One gear piece is to serve as the repeated reduction step in all three gear trains of a toy robot, six to a robot and 1.2 million a year. It runs free on a 2 mm steel pin. A 10-tooth pinion of module 0.5 drives it at 10.5 mm centres. It drives in turn either a 32-tooth wheel at 10.5 mm or a 48-tooth wheel at 14.5 mm; pinions are shifted out by 0.3 module and wheels in by as much. From this gear's first face, the wheel that it drives starts at 2.65 mm and is at least 2.2 mm wide, and the next piece on the same pin starts at 5.3 mm. With a motor stalled, the slower mesh carries about 6 N. The fastest of them turns at about 4,000 rpm, in grease.

The centres fix the teeth: 10.5 mm at module 0.5 means 42 teeth in all, so the driven wheel has 32 and the driving pinion 10. Moulding both in one piece of acetal keeps them true to each other and needs no bush, since acetal runs well on steel.

The wheel is 2.2 mm wide and the whole gear 5.1 mm long, which leaves 0.2 mm to the next piece on the pin. At 6 N the load is 6 / 2.2 = 2.7 N per millimetre of face. The outward shift matters on ten teeth: it raises the root radius from 1.88 to 2.03 mm and leaves almost 1 mm of plastic round the 2.1 mm bore.

Ring-shaped recesses on both sides thin the web to 1.25 mm, nearer to the thickness of the hub and less likely to sink. The one in the flat face is 0.55 mm deep, so the gate's stub stays below the running face.

CAD program (FreeCAD, mm):

```python
"""Compound gear."""

import math
import FreeCAD as App
import Part
from FreeCAD import Vector

MODULE = 0.5
PINION_TEETH = 10
WHEEL_TEETH = 32
SHIFT, BACKLASH = 0.3, 0.1
GEAR_WIDTH = 2.2
GEAR_LENGTH = 5.1
GEAR_WEB = (3.4, 6, 0.4)  # inner and outer radius and depth of the recess between hub and rim, on the pinion's side
GATE_RECESS = (2.5, GEAR_WEB[1], 0.55)  # the same in a gear's flat face, where it sinks the gate's vestige
GEAR_BORE = 2.1


def tan(angle):
    return math.tan(math.radians(angle))


def polar(r, angle, z=0):
    return Vector(r * math.cos(math.radians(angle)), r * math.sin(math.radians(angle)), z)


def ring(inner_r, outer_r, z, height):
    """A ring about the z axis, standing on z."""
    at = Vector(0, 0, z)
    return Part.makeCylinder(outer_r, height, at).cut(Part.makeCylinder(inner_r, height, at))


def teeth(z, count, width):
    """Involute teeth of 20 degrees; the pinions are shifted out and the wheels in. The first tooth points along x."""
    shift = SHIFT if count == PINION_TEETH else -SHIFT
    pitch_r = MODULE * count / 2
    base_r, tip_r, root_r = pitch_r * math.cos(math.radians(20)), pitch_r + MODULE * (1 + shift), pitch_r - MODULE * (1.25 - shift)
    involute = lambda r: math.sqrt((r / base_r) ** 2 - 1) - math.acos(base_r / r)
    half = lambda r: math.degrees((MODULE * (math.pi / 2 + 2 * shift * tan(20)) - BACKLASH / 2) / (2 * pitch_r) + involute(pitch_r) - involute(max(r, base_r)))
    start, edges = max(base_r, root_r + 0.1), []
    for k in range(count):
        at = 360 * k / count
        rise, fall = [[polar(r, at + way * half(r), z) for r in (root_r, start, (start + tip_r) / 2, tip_r)] for way in (-1, 1)]
        following = polar(root_r, at + 360 / count - half(root_r), z)
        edges += [
            Part.LineSegment(rise[0], rise[1]).toShape(),
            Part.Arc(rise[1], rise[2], rise[3]).toShape(),
            Part.LineSegment(rise[3], fall[3]).toShape(),
            Part.Arc(fall[3], fall[2], fall[1]).toShape(),
            Part.LineSegment(fall[1], fall[0]).toShape(),
            Part.LineSegment(fall[0], following).toShape(),
        ]
    return Part.Face(Part.Wire(edges)).extrude(Vector(0, 0, width))


def lead_in(d):
    """Chamfers the mouth of a bore on the z axis that runs up from the origin."""
    r = d / 2 + 0.3
    return Part.makeCone(r, r - 0.4 * tan(45), 0.4)


gear = teeth(0, WHEEL_TEETH, GEAR_WIDTH)
gear = gear.fuse(teeth(GEAR_WIDTH, PINION_TEETH, GEAR_LENGTH - GEAR_WIDTH)).removeSplitter()
gear = gear.cut(ring(*GEAR_WEB[:2], GEAR_WIDTH - GEAR_WEB[2], GEAR_WEB[2]))
gear = gear.cut(ring(*GATE_RECESS[:2], 0, GATE_RECESS[2]))
gear = gear.cut(Part.makeCylinder(GEAR_BORE / 2, GEAR_LENGTH))
gear = gear.cut(lead_in(GEAR_BORE))

result = gear.removeSplitter()
Part.show(result)
```
